A small field robot has two parallel frame plates. Rods that locate its axles end in ball joints just inside them, and this part ties each opposite pair of joints together.

- The plates are 3 mm thick, with inner faces 84 mm apart and 3.4 mm holes on a common axis.
- A ball joint lies against each inner face on that axis. Its ball is 10 mm wide, with end faces 4.8 mm across and a bore for M3.
- Each rod pushes or pulls up to 150 N at the middle of its ball, mostly square to the axis.
- A motor's skin lies 15.5 mm above the axis, and a turning coupling 19.5 mm below it.
- It must come out with hand tools, from outside the plates.
- Soil and damp reach it.
- Two are needed a year.

The length follows from the gap: 84 − 2 × 10 = 64 mm. The part then backs each ball on the side away from the plate, so the screw is held on both sides of the load.

I turn it from 8 mm bar in aluminium 6061-T6, which needs no coating here. Each end is faced, chamfered 0.3 mm and tapped M3. An M3 × 20 screw passes 13 mm of plate and ball and enters 7 mm, so the holes are 9 mm deep.

If the plate gives only a simple support, the ball's load bends the tapped end by 150 N × 6.5 mm = 975 N mm. The section there, 8 mm outside and 3 mm inside, has a modulus of 49 mm³, so the stress is 20 MPa. The 8 mm diameter also covers the ball's 4.8 mm face and stays 11.5 mm from the motor.

The part in CadQuery (millimetres):

```python
"""Link spacer."""

import cadquery as cq

PIVOT_W = 10
FRAME_IN = 42
SPACER_D = 8

SHORT_SPACER = 2 * (FRAME_IN - PIVOT_W)

d = SPACER_D
length = SHORT_SPACER

# Both ends are chamfered
spacer = (
    cq.Workplane("XY")
    .circle(d / 2)
    .extrude(length)
    .faces("|Z")
    .edges()
    .chamfer(0.3)
)
spacer = spacer.faces("<Z").workplane().hole(3, 9)
spacer = spacer.faces(">Z").workplane().hole(3, 9)

result = spacer
```
